A small servo motor drives a robot's wrist by a toothed belt, and this part holds the motor in the forearm and lets the belt be tightened. The datum is the motor's axis at its middle position, with x along the belt. The motor has a 60 mm square flange, a 50 mm pilot and four M4 threads on a 70 mm circle at 45°. It hangs inward through a window. The forearm offers a recess 76 mm along x, 90 mm across and 8 mm deep, with M4 threads at x = ±17, y = ±38. The axis must shift ±4 mm, and the belt is set with a 100 N pull from outside, with the motor in place. Motor torque peaks near 2 N m. Nothing should stand out of the recess except the pulley and its shaft. Two per arm make 3,000 a year.

Everything here is flat, so a laser-cut plate of 3 mm DC01 does the job, tumbled and zinc plated.

At 66 x 88 mm it has 5 mm to each end of the recess, more than the 4 mm of travel, and 1 mm at each side. Four slots, 4.5 mm wide and 12.5 mm long, allow the shift. A 9 mm washer under each head bridges its slot. Plate, washer and M4 head add up to 3 + 0.8 + 4 = 7.8 mm, so they stay inside the 8 mm recess.

The middle hole is 50.6 mm, and four 4.5 mm holes take the motor's screws. Two 5 mm holes on the cross axis, at y = ±38, are for a hook: it pulls the plate back with 100 N while the slot screws are tightened. This saves a tensioning screw and an idler.

The part in FreeCAD (millimetres):

```python
"""Motor plate."""

import math
import FreeCAD as App
import Part
from FreeCAD import Vector


def ring(pcd, count, start=0, about=(0, 0)):
    """Places on a bolt circle: a number of them evenly spaced, or one at each of a list of angles."""
    angles = [k * 360 / count for k in range(count)] if isinstance(count, int) else count
    return [(about[0] + pcd / 2 * math.cos(math.radians(start + a)), about[1] + pcd / 2 * math.sin(math.radians(start + a))) for a in angles]


def grid(us, vs):
    return [(u, v) for u in us for v in vs]


def both(size, about=0):
    return about - size, about + size


CLEAR = {3: 3.4, 4: 4.5, 5: 5.5, 6: 6.6, 8: 9, 10: 11, 12: 13.5}  # ISO 273 medium

WRIST_SERVO = {"pilot": 50, "pcd": 70, "screw": 4}  # 400 W, short; one for each of the wrist's two belt drives
MOTOR_PLATE, MOTOR_PLATE_T, MOTOR_PLATE_SCREWS, BELT_TRAVEL = (66, 88), 3, grid(both(17), both(38)), 4
PULL_HOLE_D, PULL_HOLES = 5, grid([0], both(38))  # a hook draws the plate back with 100 N while its screws are tightened

WRIST_MOTOR_RING = ring(WRIST_SERVO["pcd"], 4, 45)


def hole(d, u, v):
    return Part.makeCylinder(d / 2, MOTOR_PLATE_T + 2, Vector(u, v, -1))


def window(travel, d, u, v):
    """A slot along x that lets a screw move by travel to either side of its place."""
    r = d / 2
    left, right = u - travel, u + travel
    wire = Part.Wire([
        Part.LineSegment(Vector(left, v - r, -1), Vector(right, v - r, -1)).toShape(),
        Part.Arc(Vector(right, v - r, -1), Vector(right + r, v, -1), Vector(right, v + r, -1)).toShape(),
        Part.LineSegment(Vector(right, v + r, -1), Vector(left, v + r, -1)).toShape(),
        Part.Arc(Vector(left, v + r, -1), Vector(left - r, v, -1), Vector(left, v - r, -1)).toShape(),
    ])
    return Part.Face(wire).extrude(Vector(0, 0, MOTOR_PLATE_T + 2))


piece = Part.makeBox(MOTOR_PLATE[0], MOTOR_PLATE[1], MOTOR_PLATE_T, Vector(-MOTOR_PLATE[0] / 2, -MOTOR_PLATE[1] / 2, 0))
piece = piece.makeFillet(4, [e for e in piece.Edges if e.BoundBox.ZLength > MOTOR_PLATE_T / 2])

holes = [(WRIST_SERVO["pilot"] + 0.6, [(0, 0)]), (CLEAR[WRIST_SERVO["screw"]], WRIST_MOTOR_RING), (PULL_HOLE_D, PULL_HOLES)]
cutters = [hole(d, u, v) for d, places in holes for u, v in places]
cutters += [window(BELT_TRAVEL, CLEAR[4], u, v) for u, v in MOTOR_PLATE_SCREWS]

result = piece.cut(cutters)
Part.show(result)
```
